- Keeps the side plates of a small quadcopter's cage apart at the rear of the roof, and carries the tail of the plastic canopy between them.
- The plates are 2 mm thick; their inner faces are 20 mm apart.
- One M2 x 6 screw enters from each side on the common axis.
- The canopy's tail has a 4.4 mm round bore through which this piece passes.
- Load: the canopy's tail with a 2.5 g antenna, and knocks when the craft lands upside down.
- It is taken apart for repairs. 300 a year.

Since the canopy's bore is round and only the two end screws hold the piece, a plain turned pin does the job. It is 4 mm aluminium bar used at its stock diameter, so the lathe only faces, chamfers, drills and taps it.

At 4 mm it has 0.4 mm of play in the bore and 1 mm of wall around the M2 threads. Its 20 mm length sets the gap between the plates, so both ends are faced square.

Each screw enters 6 - 2 = 4 mm; the thread is 4.6 mm deep, so the screw clamps the plate before it bottoms. The drilling ends at 5.3 mm and leaves 9.4 mm solid in the middle. Chamfers of 0.3 mm lead the pin into the canopy.

The model, in OpenSCAD:

```openscad
// Standoff.

$fn = 96;

M2 = 2;
M2_PITCH = 0.4;
CAGE_W = 20;
STANDOFF_D = 4;
END_THREAD = 4.6;
END_DRILL = 5.3;
EDGE_BREAK = 0.3;

eps = 0.01;

module chamfered_rod(d, h, c) {
    hull() {
        cylinder(d = d, h = h - 2 * c, center = true);
        cylinder(d = d - 2 * c, h = h, center = true);
    }
}

// Blind hole going down from z = 0
module hole(r, depth) {
    translate([0, 0, -depth])
        cylinder(r = r, h = depth + eps);
}

module standoff() {
    difference() {
        chamfered_rod(STANDOFF_D, CAGE_W, EDGE_BREAK);
        for (end = [0, 1])
            mirror([0, 0, end])
                translate([0, 0, CAGE_W / 2]) {
                    hole(M2 / 2, END_THREAD);
                    hole((M2 - M2_PITCH) / 2, END_DRILL);
                }
    }
}

standoff();
```
